Two landing legs of a survey drone end inside its tail, and need a mount that takes their bending. The datum is the aft face of a plywood frame, the centreline and the ground. The legs are tubes, 20 mm across, whose axes lie 20 mm behind the frame. They lean 25° inward going up, and pass height 295 at ±42.6 mm. In a hard landing each foot, about 310 mm down the leg from there, is pushed sideways with 315 N. From height 295 each tube runs on 50 mm up the leg; 20 mm below its end a 4.5 mm hole crosses it fore and aft, and in line with that hole the end has two notches, 3.4 mm wide and 4.3 mm deep. The frame has a 4.5 mm hole ahead of each leg's axis at ±30 mm, height 322, and a 14 mm drain hole on the centreline at height 285. The belly's inside lies near height 271. A tray at height 362 limits the room above. A broken leg must come out from below. 120 a year.

Each leg brings 315 N x 311 mm = 98 N m, and in a level landing the two moments oppose each other. So I put both sockets in one piece and join them by a 10 mm web, and the frame sees little of it. The slanted bores, web and flange in one body suit sintered PA12; from solid it would need several set-ups.

The sockets are 36 mm across with 20.3 mm bores, 50 mm deep. The bending stress at the mouth is 98,000 / 4,120 = 24 MPa, half of what the nylon stands.

One M4 screw crosses each tube. Its nut sits in a hexagon pocket on the frame's side, so the frame shuts it in. A new leg is turned until its notches slip over a 3 mm key at the bore's end; its cross hole then lines up. The 3 mm flange follows the belly and is bonded to frame and shells, with the drain hole repeated. The top ends at height 352, 10 mm under the tray.

The part in CadQuery (millimetres):

```python
"""Rear yoke. x runs left from the centreline, y aft and z up from the ground; the frame's aft face lies at y = 580."""

import math
import cadquery as cq

SEAM = 0.08  # half the glue line between two shell halves
BOND = 0.12  # glue gap between a shell and its ribs or frames
LEAN = 0.025  # draft at a shell's rim
TAPE = (20, 0.3)  # glass tape behind the seams, laid in the first half and lapped by the second
HULL = [  # y, half width, keel, crown, fullness below and above
    (-612, 11, 349, 371, 2.0, 2.0),
    (-595, 23, 336, 387, 2.0, 2.0),
    (-560, 40, 315, 413, 2.1, 2.0),
    (-480, 73, 279, 460, 2.3, 2.2),
    (-380, 102, 251, 498, 2.5, 2.4),
    (-260, 124, 229, 524, 2.6, 2.6),
    (-130, 134, 215, 535, 2.7, 2.8),
    (0, 136, 210, 535, 2.7, 3.0),
    (150, 132, 215, 526, 2.7, 3.2),
    (300, 119, 231, 507, 2.7, 3.5),
    (450, 98, 253, 479, 2.6, 3.7),
    (600, 76, 273, 446, 2.5, 3.4),
    (742, 56, 288, 406, 2.2, 2.4),
]
HULL_WALL = 1.0
LEGS = [(-100, 256, 42), (600, 174, 25)]  # y, x of the foot, angle from upright
LEG_D = 20
FOOT_R = 13
SOCKET_IN, SOCKETS, LEG_KEY = 11, [(38, 61), (36, 54)], (3, 4)  # diameter and length, front and rear
LEG_SCREW_AT, LEG_HEAD_AT, LEG_NUT_AT = 30, 17.5, 14.8  # along the socket; behind and ahead of its axis
YOKE_HALF, YOKE_FLANGE, YOKE_WEBS, LEG_FRAMES = 60, 3, (6, 10), ("leg", "tail")
PLY = 4
FRAME_Y = dict(nose=-505, gimbal=-385, bay=-215, leg=-122, main=96, rear=268, aft=432, tail=578)
STERN_TRAY_Z = 362


def sin(degrees):
    return math.sin(math.radians(degrees))


def cos(degrees):
    return math.cos(math.radians(degrees))


def steps(a, b, count):
    return [a + (b - a) * k / count for k in range(count + 1)]


def root(f, low, high):
    """Where f changes its sign between low and high."""
    rising = f(high) > f(low)
    for _ in range(40):
        middle = (low + high) / 2
        low, high = (low, middle) if (f(middle) > 0) == rising else (middle, high)
    return middle


def fair(rows):
    """A fair curve through rows that never overshoots them, as a function of their first column."""
    gaps = [b[0] - a[0] for a, b in zip(rows, rows[1:])]
    rates = [[(v - u) / h for u, v in zip(a[1:], b[1:])] for a, b, h in zip(rows, rows[1:], gaps)]
    inner = [[3 * (g + h) / ((2 * h + g) / p + (h + 2 * g) / q) if p * q > 0 else 0 for p, q in zip(a, b)] for a, b, g, h in zip(rates, rates[1:], gaps, gaps[1:])]
    slopes = [[1.5 * r - 0.5 * s for r, s in zip(rates[0], inner[0])], *inner, [1.5 * r - 0.5 * s for r, s in zip(rates[-1], inner[-1])]]

    def at(x):
        for end in (0, -1):
            if (x - rows[end][0]) * (1 if end else -1) >= 0:
                return [v + s * (x - rows[end][0]) for v, s in zip(rows[end][1:], slopes[end])]
        k = max(i for i, row in enumerate(rows) if row[0] <= x)
        return [blend((x - rows[k][0]) / gaps[k], a, b, p * gaps[k], q * gaps[k]) for a, b, p, q in zip(rows[k][1:], rows[k + 1][1:], slopes[k], slopes[k + 1])]
    return at


def blend(t, a, b, leaving=0.0, arriving=0.0):
    return (1 + 2 * t) * (1 - t) ** 2 * a + t * (1 - t) ** 2 * leaving + t * t * (3 - 2 * t) * b + t * t * (t - 1) * arriving


def inset(curve, x, wall, ways):
    """A row's sizes, each moved its way by a wall that is measured square to the surface."""
    return [v + way * wall * math.hypot(1, b - a) for v, a, b, way in zip(curve(x), curve(x - 0.5), curve(x + 0.5), ways)]


def oval(angle, start, end, high, full_start, full_end):
    """A point (across, up) of half a full oval: angle -90 at start, 0 at its crest, 90 at end."""
    n = full_start + (full_end - full_start) * (1 + sin(angle)) / 2
    r = (abs(cos(angle)) ** n + abs(sin(angle)) ** n) ** (-1 / n)
    up = (high - SEAM) * r * cos(angle)
    return (start + end) / 2 + ((end - start) / 2 - LEAN * up) * r * sin(angle), SEAM + up


hull_row = fair(HULL)


def hull_point(y, angle, wall=0.0):
    """(x, z) on the fuselage's left side; angle -90 is the keel and 90 the crown."""
    half, keel, crown, below, above = inset(hull_row, y, wall, (-1, 1, -1, 0, 0))
    return oval(angle, keel, crown, half, below, above)[::-1]


def hull_z(x, y, side=1, wall=0.0):
    """Height of the fuselage's top (side 1) or belly (side -1)."""
    return hull_point(y, root(lambda a: hull_point(y, a, wall)[0] - max(abs(x), SEAM), 0, 90 * side), wall)[1]


def about(middle, size):
    return middle - size / 2, middle + size / 2


def leg(k):
    """How far up a leg meets the fuselage."""
    y, x, angle = LEGS[k]
    return round(root(lambda s: FOOT_R + s * cos(angle) - hull_z(min(x - s * sin(angle), hull_row(y)[0] - 1), y, -1), 250, 325))


def socket_point(k, along):
    """A point on the axis of the left socket."""
    y, x, angle = LEGS[k]
    up = leg(k) + SOCKET_IN + along
    return x - up * sin(angle), y, FOOT_R + up * cos(angle)


def limber_hole(k):
    """It lets water pass a leg frame and its yoke."""
    return 0, round(hull_row(FRAME_Y[LEG_FRAMES[k]])[1]) + 15


def hull_outline(y, thickness=PLY, gap=BOND):
    """The room in the fuselage, as points up the left side of a frame."""
    middle = sum(hull_row(y)[1:3]) / 2
    left = [min((hull_point(v, a, HULL_WALL + gap) for v in about(y, thickness)), key=lambda p: math.hypot(p[0], p[1] - middle)) for a in steps(-90, 90, 24)]
    return [(0, left[0][1]), *left[1:-1], (0, left[-1][1])]


def keel_flat(y, thickness=PLY):
    """Height of a frame's flat for the tape on the keel."""
    return max(hull_z(TAPE[0] / 2 + 1, v, -1, HULL_WALL + 2 * BOND + TAPE[1]) for v in about(y, thickness))


k = 1
top = STERN_TRAY_Z - 10
gap = BOND

y, back, bore = LEGS[k][0], FRAME_Y[LEG_FRAMES[k]] + PLY / 2, LEG_D / 2 + 0.15
angle = LEGS[k][2]
outer, length = SOCKETS[k]
mouth, end = (socket_point(k, s) for s in (8, length))

# flange against the frame
left = hull_outline(back + YOKE_FLANGE / 2, YOKE_FLANGE, gap)
right = [(-x, z) for x, z in left[::-1]]
knots = list(range(len(left)))
flat = keel_flat(back + YOKE_FLANGE / 2, YOKE_FLANGE)
flange = (
    cq.Workplane("XZ", origin=(0, back, 0))
    .spline(left, parameters=knots)
    .spline(right, parameters=knots)
    .close()
    .moveTo(*limber_hole(k))
    .circle(14 / 2)
    .extrude(-YOKE_FLANGE)
    .intersect(
        cq.Workplane("XY", origin=(0, back, flat))
        .box(2 * YOKE_HALF, 4 * YOKE_FLANGE, top - flat, centered=(True, True, False))
    )
)

# web between the sockets, and the plate on top
web = (
    cq.Workplane("XZ", origin=(0, y, 0))
    .polyline([(-mouth[0], mouth[2]), (mouth[0], mouth[2]), (end[0], top - 1), (-end[0], top - 1)])
    .close()
    .extrude(YOKE_WEBS[k] / 2, both=True)
)
plate = (
    cq.Workplane("XY", origin=(0, back, top - 3))
    .box(80, y + 14 - back, 3, centered=(True, False, False))
)

# sockets, drawn upright with z up the leg
reach = y - back - 1
sockets = (
    cq.Workplane("XY")
    .circle(outer / 2)
    .extrude(length)
    .union(cq.Workplane("XY").center(0, -reach / 2).rect(10, reach).extrude(length))
    .union(
        cq.Workplane("XZ", origin=(0, LEG_HEAD_AT, LEG_SCREW_AT))
        .circle(13 / 2)
        .extrude(LEG_HEAD_AT + reach)
    )
    .rotate((0, 0, 0), (0, 1, 0), -angle)
    .translate(socket_point(k, 0))
    .mirror("YZ", union=True)
)

key = (
    cq.Workplane("XY", origin=(0, 0, length - 4 - LEG_KEY[1]))
    .rect(LEG_KEY[0], 2 * bore + 2)
    .extrude(LEG_KEY[1] + 1)
)  # it clocks the leg's cross hole
bores = (
    cq.Workplane("XZ")
    .polyline([(0, 0), (bore + 1, 0), (bore, 1), (bore, length - 4), (0, length - 4)])
    .close()
    .revolve(360, (0, 0, 0), (0, 1, 0))
    .cut(key)
    .union(cq.Workplane("XZ", origin=(0, 25, LEG_SCREW_AT)).circle(4.5 / 2).extrude(50))
    .union(cq.Workplane("XZ", origin=(0, 25, LEG_SCREW_AT)).circle(9 / 2).extrude(25 - LEG_HEAD_AT))
    .union(
        cq.Workplane("XZ", origin=(0, -LEG_NUT_AT, LEG_SCREW_AT))
        .polygon(6, 2 * 3.6 / cos(30))
        .extrude(8)
    )
    .rotate((0, 0, 0), (0, 1, 0), -angle)
    .translate(socket_point(k, 0))
    .mirror("YZ", union=True)
)

above = (
    cq.Workplane("XY", origin=(0, y, top))
    .box(2 * YOKE_HALF, 50, 30, centered=(True, True, False))
)

result = flange.union(web).union(plate).union(sockets).cut(above).cut(bores)
```
